Across the hips of a walking toy runs one shaft that turns both legs' eccentrics, carrying up to 0.12 N m; a child's tug on a foot also puts 440 N across one eccentric, 27.6 mm out. Measured from the robot's middle plane, a plastic gear sits on it from 4.5 to 14 mm on the left, identical plastic eccentrics from 14 to 31.5 mm on both sides, and on the right a ratchet wheel from 7 to 13.6 mm that must slide along but not turn; a coil spring with a 3.8 mm bore lies round it between wheel and gear. The hubs run in 6.15 mm bearings that reach 25.4 mm out, so the shaft has to fit well inside 6 mm. The two eccentrics must end up exactly opposed without anyone measuring, on 100,000 toys a year.

The shaft must drive four hubs, let one of them slide, and time two of them. A hexagon does the first two jobs along its whole length with no machining. Bar of 3 mm across flats measures 3.46 over its corners and passes the 3.8 spring. It is free-cutting steel, cut to 63 mm, deburred and zinc plated.

For timing, one face is ground back by 0.45 mm at both ends. A key in the gear and in each eccentric then fits one way only. Because both flats lie on the same face, and the eccentric's key lies square to its throw, the same eccentric turned end for end has its throw on the opposite side.

The flats also set the positions. The left one ends 6 mm from the middle, where the gear's key stops, and the left eccentric then stops on the gear. The right one ends at 25.6 mm and stops the right eccentric.

The tug bends the shaft where it leaves the bearing: 440 × (27.6 − 25.4) = 970 N mm. On the ground section, with a modulus of 2.4 mm³, that is 400 N/mm², close to yield for this steel, so it needs a pull test.

CAD program (build123d, mm):

```python
"""Crank shaft. Origin: the middle of its right end, 31.5 mm from the robot's middle plane; z runs toward the robot's left."""

import math
from build123d import *

LINK_X = 27.6
DRAFT = 0.7
PLAY = 0.2  # along the shaft, between a leg's link and its eccentric's flange
HEX = 3  # across the flats
FLAT, MITRE_KEY, CAM_KEY = 0.45, (6, 11), -2  # one face is ground back at the ends: the keys in gear and eccentrics go on one way only, and those of the gear and the right eccentric stop on the steps
CAM_FLANGE = 1.9
LINK_T = 3.6


def tan(degrees):
    return math.tan(math.radians(degrees))


TOP = Plane.XY


def box(u0, u1, v0, v1, radius=0):
    return [(u0, v0, radius), (u1, v0, radius), (u1, v1, radius), (u0, v1, radius)]


def contour(outline, grow=0.0):
    """The closed wire through an outline's corners, rounded where they give a radius, and moved outward by grow."""
    points = [Vector(p[0], p[1]) for p in outline]
    way = math.copysign(1, sum(a.cross(b).Z for a, b in zip(points, points[1:] + points[:1])))
    corners = []
    for k, p in enumerate(points):
        before, after = p - points[k - 1], points[(k + 1) % len(points)] - p
        a, b = before.normalized(), after.normalized()
        turn = math.atan2(a.cross(b).Z, a.dot(b))
        corner = p + (a + b).cross(Vector(0, 0, way)) * (grow / (1 + a.dot(b)))
        radius, lead = outline[k][2] if len(outline[k]) > 2 else 0, abs(math.tan(turn / 2))
        if radius:
            radius = max(min(radius, 0.45 * min(before.length, after.length) / lead) + grow * way * math.copysign(1, turn), 0.1)
            corners.append((corner - a * radius * lead, corner + (b - a).normalized() * radius * (1 / math.cos(turn / 2) - 1), corner + b * radius * lead))
        else:
            corners.append((corner,))
    edges = []
    for corner, following in zip(corners, corners[1:] + corners[:1]):
        if len(corner) > 1:
            edges.append(Edge.make_three_point_arc(*corner))
        edges.append(Edge.make_line(corner[-1], following[0]))
    return Wire(edges)


def pad(plane, outline, start, end, draft=DRAFT, true=None, grow=0.0):
    """An outline extruded between two heights over a plane. It narrows toward end by its draft, and has its true size at start, or at the height true."""
    true, way = start if true is None else true, math.copysign(1, end - start)
    first, last = (plane.offset(h) * contour(outline, grow - tan(draft) * (h - true) * way) for h in (start, end))
    return Solid.make_loft([first, last], ruled=True) if draft else Solid.extrude(Face(first), plane.z_dir * (end - start))


def turned(profile, plane=TOP):
    """A profile (along, radius) revolved about a plane's normal."""
    sketch = Plane(plane.origin, x_dir=plane.z_dir, z_dir=plane.z_dir.cross(plane.x_dir))
    return Solid.revolve(Face(sketch * contour(profile)), 360, Axis(plane.origin, plane.z_dir))


def hex_flat(start, end, play=0.0):
    """What is ground off a hexagon shaft between two heights."""
    return pad(TOP, box(-HEX, HEX, HEX / 2 - FLAT + play, HEX), start, end, 0)


CRANK_END = LINK_X + LINK_T / 2 + PLAY + CAM_FLANGE
CRANK_FLATS = [(-1, CRANK_END - LINK_X - CAM_KEY), (CRANK_END + MITRE_KEY[0], 2 * CRANK_END + 1)]
length = 2 * CRANK_END
flats = CRANK_FLATS

with BuildPart() as shaft:
    with BuildSketch():
        RegularPolygon(HEX / 2, 6, major_radius=False)
    extrude(amount=length)
    add(turned([(0, 0), (0, HEX / 2), (1, HEX / 2 + 1), (length - 1, HEX / 2 + 1), (length, HEX / 2), (length, 0)]), mode=Mode.INTERSECT)
    add([hex_flat(*flat) for flat in flats], mode=Mode.SUBTRACT)

result = shaft.part
```
